- Root of a drone's folding arm. Datum: fold axis; x outward, z up.
- Hub cheeks stand at y = ±14. Two pins with 10 mm spigots, 7 mm long, enter from the sides; an M4 bolt joins them.
- Behind the axis the hub has a wall from x = −18 to −23, topped by a ledge at z = 4. It stops the arm in flight, and its outer face stops it after 88° of downward fold. A cover's edge stands at x = −20.5, z = 13.
- Arm tube: 16 × 14 mm, sloping 5° down, starting 25 mm from the axis, with a 2 mm dowel hole 24 mm from its end.
- Lock noses with 10° slopes support it at z = −16, under both sides.
- Folded, a 12 mm wide clip for 25 mm rounds grips it 50 mm out.
- Leads with 5.2 × 10.2 mm plugs come through the wall at z = −4.
- Proof load: 24 N up, 555 mm out. Rain. Four a year.

Thrust turns the arm up, so a heel behind the pivot does the work. It rests on the ledge over 4.5 × 27 mm. The 13 N·m proof moment, about 20 mm from the axis, gives 650 N, or 5.4 MPa. The heel's top is bevelled so that it swings past the cover's edge; a square corner would hit it.

The block is 27 mm wide. Two 20 mm thrust faces stand 0.2 mm proud and leave 0.3 mm to each cheek. The block blends into a round socket of 25 mm, which is also what the clip grips. Its 16.2 mm bore takes 33 mm of tube with room for epoxy. The socket alone would carry the bending at about 10 MPa.

A 13 mm passage, open below and behind, lets the plugs through under the bolt. A small lug underneath meets the hub's wall when the arm is folded.

PA12 powder printing suits these crossing hollows. Pin seats and socket are reamed afterwards.

CAD program (FreeCAD, mm):

```python
"""Arm hinge."""

from math import acos, atan2, cos, degrees, radians, sin, sqrt, tan

import FreeCAD as App
import Part
from FreeCAD import Vector

SIDES = (1, -1)
PIVOT_R = 77
DROOP = 5  # the locked arms slope down
FOLD = 88
LEAD_IN = 0.5
HUB_TOP = 16
CHEEK_IN = 14
BACK_IN, BACK_OUT = 54, 59  # the wall behind each hinge
LEDGE_Z = 4
COVER_T = 3
DECK = HUB_TOP - COVER_T
SPIGOT_D = 10
SPIGOT_LEAD_IN = 0.3
LOCK_AT = (80, 20)
SLOT_Z = (-27, -15.25)
NOSE_R = 11.6
WEDGE = 10
HINGE_W, HINGE_R, HINGE_BLOCK, HINGE_BLEND, HINGE_END = 27, 16, 22, 44, 58
HINGE_FACE_D, HINGE_PLAY = 20, 0.3
HINGE_FACE = CHEEK_IN - HINGE_PLAY
BACK_GAP = PIVOT_R - BACK_OUT
HEEL, HEEL_BEVEL = PIVOT_R - BACK_IN - 0.5, 3
FOLD_LUG_X, FOLD_LUG_W = (20, 28), 8
TUBE_D = 16
TUBE_FROM = 25
TUBE_PLAY = 0.2
SOCKET_D, LEAD_BORE = 25, 13
DOWELS = (49, 492)
DOWEL_HOLE = 2.05

WAY = Vector(cos(radians(DROOP)), 0, -sin(radians(DROOP)))


def toward(angle, length=1):
    return Vector(cos(radians(angle)), sin(radians(angle)), 0) * length


def across_tube(length):
    """The plane square to an arm's tube at that length from its pivot: x runs sideways, y up."""
    return App.Placement(WAY * length, App.Rotation(Vector(0, 1, 0), Vector(0, 0, 1), WAY, "ZXY"))


def wedge(side, pivot):
    """The sloping face on which a lock's nose meets the hinge, placed from the foot of the lock's pivot."""
    turn = degrees(acos((LOCK_AT[1] - HINGE_W / 2) / NOSE_R)) - 90
    edge, rise = toward(side * turn, NOSE_R), toward(side * (turn + 90), tan(radians(WEDGE)))
    origin = pivot + edge + Vector(0, 0, -HINGE_R - SLOT_Z[0])
    return App.Placement(origin, App.Rotation(Vector(0, 0, 1), Vector(0, 0, 1) - rise))


def tube_socket(mouth, seat, dowel):
    """What a socket loses to take the tube: bore, lead-in and the dowel's hole."""
    r = (TUBE_D + TUBE_PLAY) / 2
    point = (r - LEAD_BORE / 2) / tan(radians(59))
    cut = Part.makeCylinder(r, mouth - seat, Vector(0, 0, seat)).multiFuse([
        Part.makeCone(r, r + LEAD_IN, LEAD_IN, Vector(0, 0, mouth - LEAD_IN)),
        # the drill's point, on which the tube stops
        Part.makeCone(LEAD_BORE / 2, r, point, Vector(0, 0, seat - point)),
        Part.makeCylinder(DOWEL_HOLE / 2, SOCKET_D, Vector(0, 0, dowel), Vector(1, 0, 0)),
    ])
    return cut.transformed(across_tube(0).toMatrix())


def upright(points, width):
    """A prism of that width across y, from the (x, z) corners of its side."""
    corners = [Vector(x, -width / 2, z) for x, z in points]
    return Part.Face(Part.makePolygon(corners + corners[:1])).extrude(Vector(0, width, 0))


y = -HINGE_W / 2
outline = Part.makePolygon([
    Vector(0, y, -HINGE_R),
    Vector(HINGE_BLOCK, y, -HINGE_R),
    Vector(HINGE_BLOCK, y, DECK),
    Vector(HEEL_BEVEL - HEEL, y, DECK),
    Vector(-HEEL, y, LEDGE_Z + HEEL_BEVEL),
    Vector(-HEEL, y, LEDGE_Z),
    Vector(-sqrt(HINGE_R**2 - LEDGE_Z**2), y, LEDGE_Z),
])
barrel = Part.Arc(
    Vector(-sqrt(HINGE_R**2 - LEDGE_Z**2), y, LEDGE_Z),
    Vector(-HINGE_R, y, 0),
    Vector(0, y, -HINGE_R),
).toShape()
hinge = Part.Face(Part.Wire(outline.Edges + [barrel])).extrude(Vector(0, HINGE_W, 0))

block_end = Part.makePolygon([
    Vector(HINGE_BLOCK, HINGE_W / 2, DECK),
    Vector(HINGE_BLOCK, -HINGE_W / 2, DECK),
    Vector(HINGE_BLOCK, -HINGE_W / 2, -HINGE_R),
    Vector(HINGE_BLOCK, HINGE_W / 2, -HINGE_R),
    Vector(HINGE_BLOCK, HINGE_W / 2, DECK),
])
# the angles at which the block's corners run out on the socket
corner = degrees(atan2((DECK + HINGE_R) / 2 * cos(radians(2 * DROOP)), HINGE_W / 2))
corners = (corner, 180 - corner, 180 + corner, 315, 360 + corner)
blend = across_tube(HINGE_BLEND)
socket_end = Part.Wire([
    Part.Arc(*[blend.multVec(toward(t, SOCKET_D / 2)) for t in (a, (a + b) / 2, b)]).toShape()
    for a, b in zip(corners, corners[1:])
])
hinge = hinge.fuse(Part.makeLoft([block_end, socket_end], True, True))
hinge = hinge.fuse(Part.makeCylinder(SOCKET_D / 2, HINGE_END - HINGE_BLEND, WAY * HINGE_BLEND, WAY))
hinge = hinge.removeSplitter()

# the lug that meets the hub when the arm is folded
lug = [(x, -(BACK_GAP + x * cos(radians(FOLD))) / sin(radians(FOLD))) for x in FOLD_LUG_X]
hinge = hinge.fuse(upright(
    [(FOLD_LUG_X[0] - 4, 4 - HINGE_R), *lug, (FOLD_LUG_X[1] + 5, 3 - HINGE_R)], FOLD_LUG_W))

for s in SIDES:  # seats of the locks' noses
    seat = Part.makeBox(NOSE_R, 6, 3, Vector(2, s * (HINGE_W / 2 - 3) - 3, 1 - HINGE_R - 3))
    below = Part.makeBox(60, 60, 20, Vector(-30, -30, -20))
    slope = wedge(s, Vector(LOCK_AT[0] - PIVOT_R, s * LOCK_AT[1], SLOT_Z[0]))
    hinge = hinge.fuse(seat.cut(below.transformed(slope.toMatrix())))

# thrust faces
hinge = hinge.fuse(Part.makeCylinder(
    HINGE_FACE_D / 2, 2 * HINGE_FACE, Vector(0, -HINGE_FACE, 0), Vector(0, 1, 0)))
hinge = hinge.removeSplitter()

hinge = hinge.cut(tube_socket(HINGE_END, TUBE_FROM, DOWELS[0]))
# the way of the leads, open below and behind
hinge = hinge.cut(Part.makeCylinder(LEAD_BORE / 2, TUBE_FROM, Vector(0, 0, 0), WAY))
hinge = hinge.cut(upright(
    [(-BACK_GAP, 3), (-BACK_GAP, -BACK_GAP), (12, -BACK_GAP), (12, -3), (4, 3)], LEAD_BORE - 1))

hinge = hinge.cut(Part.makeCylinder(
    SPIGOT_D / 2, 2 * HINGE_FACE, Vector(0, -HINGE_FACE, 0), Vector(0, 1, 0)))
for s in SIDES:
    hinge = hinge.cut(Part.makeCone(
        SPIGOT_D / 2 + SPIGOT_LEAD_IN, SPIGOT_D / 2, SPIGOT_LEAD_IN,
        Vector(0, s * HINGE_FACE, 0), Vector(0, -s, 0)))

result = hinge.removeSplitter()
Part.show(result)
```
